A two-bladed folding propeller holds each blade's root in a fork. The hub is the lower half; this is the upper half. Datum: its underside, at the propeller's axis.

- Pivots at x = ±35. At each, a steel sleeve, 6.96 mm outside and 4.2 mm inside, rises 2.4 mm past the underside and must seat closely. An M4 bolt through it clamps the two halves, with a 9 mm washer on top.
- A plastic washer 24 mm across bears on the underside round each sleeve.
- Each blade pulls outward with 2.7 kN at 4,500 rpm; the hub takes at least half.
- Four M3 screws with 5.5 mm heads, at x ±11, y ±11, go into the hub from above with this part in place.
- Light and in balance; outdoors, wet.
- 3,000 a year.

The two blades pull against each other, so this is a tie bar with up to 1.35 kN in it. I mill it from 6061-T6 for sound metal and close seats.

Round pads 25 mm across and 2 mm thick cover the plastic washers. A spine 4.5 mm high joins them. Each sleeve sits 2.4 mm deep in a 7 mm seat, so the blade's pull goes into the sleeve and not into the bolt.

In the middle the bar narrows to 14 mm, which clears the four screws' heads and their key. A slot there, 5.5 mm wide, and two pockets down to a 2 mm floor take out weight. Beside the slot 8.5 × 4.5 = 38 mm² remain, so the mean tension is 1,350 / 38 = 35 MPa. The sleeves pull about 1 mm below the section's middle, which adds some 50 MPa of bending; the sum is still well below the alloy's yield. The shape is the same on both sides of the axis, so it starts out in balance.

The part in build123d (millimetres):

```python
"""Hub bridge."""

import math
from build123d import *

EDGE = 0.3
PIVOT_R = 35
PAD_D = 25
SLEEVE_D = 7
SLEEVE_BORE = 4.2
SLEEVE_SEAT = 2.4
BRIDGE_H, BRIDGE_PAD_T, BRIDGE_END_R = 4.5, 2, 6
BRIDGE_SIDE = ((12, 7), (18, 13))  # end of the waist, shoulder
BRIDGE_SLOT, BRIDGE_POCKET = (21, 5.5), ((13, 6.2), (28, 4.4))
Z = Vector(0, 0, 1)
LOW = (Align.CENTER, Align.CENTER, Align.MIN)


def polar(r, degrees):
    return r * math.cos(math.radians(degrees)), r * math.sin(math.radians(degrees))


PIVOTS = [(PIVOT_R, 0), (-PIVOT_R, 0)]


def outline(points, plane=Plane.XY, radius=0, corners=None):
    """A closed polygon as a sketch; all its corners, or those numbered, are rounded on request."""
    with BuildSketch(plane) as sketch:
        with BuildLine():
            Polyline(*points, close=True)
        make_face()
        if radius:
            fillet([sketch.vertices().sort_by_distance(points[k])[0] for k in corners] if corners else sketch.vertices(), radius)
    return sketch.sketch


def both_sides(points):
    return [*points, *[(-a, b) for a, b in reversed(points)]]


def fork_outline(shoulder, end_r, waist=None):
    """A bar with a round end at each pivot, widest at its shoulders."""
    dx, dy = shoulder[0] - PIVOT_R, shoulder[1]
    touch = math.degrees(math.atan2(dy, dx) - math.acos(end_r / math.hypot(dx, dy)))
    tangent = (PIVOT_R + polar(end_r, touch)[0], polar(end_r, touch)[1])
    side = both_sides([tangent, shoulder, *([waist] if waist else [])])
    with BuildSketch() as sketch:
        with BuildLine():
            Polyline(*side)
            Polyline(*[(x, -y) for x, y in side])
            for s in (-1, 1):
                ThreePointArc((s * tangent[0], tangent[1]), (s * (PIVOT_R + end_r), 0), (s * tangent[0], -tangent[1]))
        make_face()
        if waist:
            fillet([v for v in sketch.vertices() if abs(abs(v.X) - waist[0]) < 0.01], 3.5)
        fillet([v for v in sketch.vertices() if abs(abs(v.X) - shoulder[0]) < 0.01], 2)
    return sketch.sketch


def bridge_spine():
    return fork_outline(BRIDGE_SIDE[1], BRIDGE_END_R, BRIDGE_SIDE[0])


def bridge_outline():
    return fork_outline(BRIDGE_SIDE[1], PAD_D / 2, BRIDGE_SIDE[0])


def bridge_slot():
    with BuildSketch() as sketch:
        SlotOverall(*BRIDGE_SLOT)
    return sketch.sketch


def bridge_pockets():
    (x0, y0), (x1, y1) = BRIDGE_POCKET
    with BuildSketch() as sketch:
        with PolarLocations(0, 2):
            add(outline([(x0, -y0), (x1, -y1), (x1, y1), (x0, y0)], radius=2.5))
    return sketch.sketch


with BuildPart() as part:
    extrude(bridge_outline(), BRIDGE_PAD_T, Z)
    extrude(bridge_spine(), BRIDGE_H, Z)
    extrude(bridge_slot(), BRIDGE_H, Z, mode=Mode.SUBTRACT)
    extrude(Pos(0, 0, BRIDGE_PAD_T) * bridge_pockets(), BRIDGE_H, Z, mode=Mode.SUBTRACT)
    with Locations(*PIVOTS):
        Hole(SLEEVE_BORE / 2)
        Cylinder(SLEEVE_D / 2, SLEEVE_SEAT, align=LOW, mode=Mode.SUBTRACT)
        Cone(SLEEVE_D / 2 + EDGE, SLEEVE_D / 2, EDGE, align=LOW, mode=Mode.SUBTRACT)

result = part.part
```
